This is the piece that a punch press's ram strikes, on top of a small punching tool. It drives the punch and holds the stripper spring compressed. Depths are from the tool's top.

- Punch stem: M12 x 1.25, ending 2 mm deep, threaded down to 24 mm.
- Stripper spring: 25 mm outside, 12.5 mm inside. Its upper end is 18 mm deep, and it pushes up with 0.7 kN at rest and 2 kN at most.
- Ram: a flat hardened striker, 90 mm across, that arrives at up to 300 mm/s, as often as 280 times a minute.
- Punching force: π·10·6·320 = 60 kN for a 10 mm hole in 6 mm sheet.
- The tool's overall length is set here with a spanner, and must then stay as set under the blows.
- Oil mist is present.
- 60 a year.

The head takes a blow at every hit, so it needs a hard face on a tough body. It is turned from 42CrMo4, nitrided, ground and blackened.

It is 27 mm across, 1 mm more all round than the spring it holds down except at the flats, where the spring stands out by 0.5 mm, and 18 mm high. The punch stem screws into it over 16 mm and ends 2 mm below the top. The striker therefore always meets the head, and the force reaches the punch through the thread. The stem's thread shears near its root, 10.6 mm across, over about three quarters of its length: 60,000/(π·10.6·16·0.75) = 150 N/mm².

Turning the head on the stem sets the tool's length. Two flats, 24 mm apart and as high as the head, take the spanner. An M6 set screw then locks the head. It sits at mid-height on the round side, between the flats, where the wall is thickest at 7.5 mm.

CAD program (FreeCAD, mm):

```python
"""Punch head A.

z runs up from the top of the die; the tool's top, from which depths are taken, is at z = 234.
"""

import FreeCAD as App
import Part
from FreeCAD import Vector

SIDES = (1, -1)
FRONT = Vector(0, -1, 0)

stem = 12
spring_outer = 25
across = 24  # across the flats of punch head
STRIPPER_SPRING_Z = (158, 216)
TOOL_TOP = 234


def middle(ends):
    return sum(ends) / 2


def turned(points):
    """A profile of (diameter, z) revolved about z."""
    corners = [Vector(d / 2, 0, z) for d, z in points]
    profile = Part.Face(Part.makePolygon(corners + corners[:1]))
    return profile.revolve(Vector(0, 0, 0), Vector(0, 0, 1), 360)


def shaft(start, d, to, lead=1, hole=0):
    """A shaft of diameter d from start upward, with a lead-in at both ends."""
    return turned([
        (hole, start),
        (d - 2 * lead, start),
        (d, start + lead),
        (d, to - lead),
        (d - 2 * lead, to),
        (hole, to),
    ])


def spanner_flats(across):
    flats = []
    for s in SIDES:
        x = min(s * across / 2, s * (across / 2 + 8))
        flats.append(Part.makeBox(8, across, TOOL_TOP, Vector(x, -across / 2, 0)))
    return flats


part = shaft(STRIPPER_SPRING_Z[1], spring_outer + 2, TOOL_TOP, hole=stem)
for flat in spanner_flats(across):
    part = part.cut(flat)

seat = Vector(0, -stem / 2 - 10, middle((STRIPPER_SPRING_Z[1], TOOL_TOP)))
part = part.cut(Part.makeCylinder(6 / 2, 24, seat - FRONT * 12, FRONT))

result = part
Part.show(result)
```
